Side cap of a camera ball on a toy rover; it also carries the tilt drive. Datum: the ball's centre; y outward along the tilt axis, z up.

- Outside: sphere of 37.5 mm radius above, upright cylinder below, down to a base at z -39.
- Tilting middle section: ends at y 12.6, with a 6.25 mm bearing hole on the axis. It is a cup, open toward this cap: 33.3 mm inside radius, floor at y -10.6. A 1.6 mm trim ring goes between it and this cap, 0.2 mm clear of it.
- Motor plate: rests at y 0, with two screws at x 18, z ±11.5. The motor reaches 24 mm outward from there.
- The gear mesh, at y -8, pushes with 14 N if the ball is forced by hand.
- Base lugs: screws along y at x ±15, z -34, against faces at y 23 that lean 0.6° with their draft. The cap must stand upright once tight.
- Indoors; 50,000 a year.

The visible dome, the bearing and the motor's mount all lie along the tilt axis, so one ABS moulding drawn along that axis makes them together.

The wall is 2 mm and starts at y 14.4, which leaves room for the trim ring and its gap. A hollow stem runs in from the dome and ends as a 6 mm trunnion, 5 mm deep in the middle section's hole.

Two posts reach in to y 0 for the motor plate. They grow from 5.2 mm at the tip to 5.8 mm at the wall, 28 mm away for the upper one and 30.5 mm for the lower. The mesh gives each 7 N at a lever of up to 38.5 mm, about 14 MPa at the root. Holes 12 mm deep would do for their screws, but each post would then meet the 2 mm dome as a solid 5.8 mm root and leave a sink mark on the visible side. So the holes go down to the dome's inner face, 28 mm deep in the upper post and 30.5 mm in the lower, which leaves 2.1 to 2.2 mm of wall round them there and costs the root under 1% of its strength. Their core pins, only 1.5 mm thick at the end, may bend, so they must be exchangeable. That wall and the stem's root, 3 mm thick round its hollow, are still thicker than the 1.2 mm or so that a 2 mm dome hides, and are likely to leave fainter marks; the first mouldings must show whether these can stay.

Each screw to the base lies in a well, so its head is sunk. The well's foot leans 0.6°, like the lug it meets, and the tightened screw pulls the cap upright instead of tipping it toward the moving section.

The part in CadQuery (millimetres):

```python
"""Right cheek."""

import math
import cadquery as cq

WALL = 2.2
RIB_DRAFT = 0.6
PILOT, CLEAR, SCREW = 2.0, 2.9, 2.6  # for 2.6 tapping screws
PLAY = 0.2
LEAD_IN = 0.4
MODULE = 0.6
BALL_R = 37.5
BAND_HALF = 12.6
RING_T = 1.6
CHEEK_Y = BAND_HALF + PLAY + RING_T
TRUNNION = 6
TABLE = -39
CHEEK_SCREW = (15, 23, -34)
TURRET_T = 48
TURRET_PINION_T = 12
TURRET_CENTRES = MODULE * (TURRET_T + TURRET_PINION_T) / 2
TILT_POST = 11.5
POST_HOLE = {-1: 30.5, 1: 28}  # depth in the lower and the upper motor post: down to the dome's inner face, as a solid root would sink the visible side


def tan(degrees):
    return math.tan(math.radians(degrees))


def rod(d, start, length, draft=0.0):
    """A round boss or pin along +y, d across at its start and narrower toward its end by the draft."""
    pnt, way = cq.Vector(*start), cq.Vector(0, 1, 0)
    if draft:
        solid = cq.Solid.makeCone(d / 2, d / 2 - length * tan(draft), length, pnt, way)
    else:
        solid = cq.Solid.makeCylinder(d / 2, length, pnt, way)
    return cq.Workplane(obj=solid)


CHEEK_DRAFT = 0.26


def dome(r, low, side):
    """A half ball on a cylinder, only what lies beyond y = side."""
    s = r * math.sqrt(0.5)
    body = (
        cq.Workplane("YZ")
        .moveTo(0, low)
        .lineTo(-r, low)
        .lineTo(-r, 0)
        .threePointArc((-s, s), (0, r))
        .close()
        .revolve(360, (0, 0), (0, 1))
    )
    return body.cut(cq.Workplane("XZ", origin=(0, side, 0)).rect(90, 90).extrude(60))


def screw_well(side):
    """Its foot leans with the draft of the base's lug, so that the screw pulls the cheek upright."""
    x, y, z = CHEEK_SCREW
    low, high = TABLE - 6, TABLE + 14
    beyond_foot = (
        cq.Workplane("YZ")
        .polyline([
            (y - (low - TABLE) * tan(RIB_DRAFT), low),
            (45, low),
            (45, high),
            (y - (high - TABLE) * tan(RIB_DRAFT), high),
        ])
        .close()
        .extrude(40, both=True)
    )
    return rod(8.8, (side * x, y - PLAY, z), 40 - y + PLAY, -1).intersect(beyond_foot)


def cheek_room():
    """The room in the cheek on +y, less its screw wells and motor posts."""
    room = dome(BALL_R - 2, TABLE - 1, CHEEK_Y - 1)
    for a in (-1, 1):
        room = room.cut(screw_well(a))
        room = room.cut(rod(2 * SCREW, (TURRET_CENTRES, 0, a * TILT_POST), 40, -RIB_DRAFT))
    return room


x, y, z = CHEEK_SCREW
cap = dome(BALL_R, TABLE, CHEEK_Y).cut(cheek_room())

underside = (
    cq.Workplane("YZ")
    .polyline([(CHEEK_Y, TABLE), (40, TABLE + CHEEK_DRAFT), (40, TABLE - 1), (CHEEK_Y, TABLE - 1)])
    .close()
    .extrude(40, both=True)
)
cap = cap.cut(underside)

trunnion = (
    cq.Workplane("XY")
    .polyline([
        (1.4, BALL_R - 1),
        (4.4, BALL_R - 1),
        (4.1, BAND_HALF + PLAY),
        (TRUNNION / 2, BAND_HALF + PLAY),
        (TRUNNION / 2 - 0.06, BAND_HALF - 5 + LEAD_IN),
        (TRUNNION / 2 - LEAD_IN, BAND_HALF - 5),
        (1.75, BAND_HALF - 5),
    ])
    .close()
    .revolve(360, (0, 0), (0, 1))
)
cap = cap.union(trunnion)

for a in (-1, 1):
    cap = cap.cut(rod(5.4, (a * x, y + WALL, z), 40 - y - WALL, -1))
    cap = cap.cut(rod(CLEAR, (a * x, y - PLAY, z), 40 - y + PLAY))
    # A boss for a tapping screw, cored from its top.
    top = (TURRET_CENTRES, 0, a * TILT_POST)
    cap = cap.union(rod(2 * SCREW, top, CHEEK_Y, -RIB_DRAFT))
    cap = cap.cut(rod(PILOT + 0.1, top, POST_HOLE[a], RIB_DRAFT))

result = cap
```
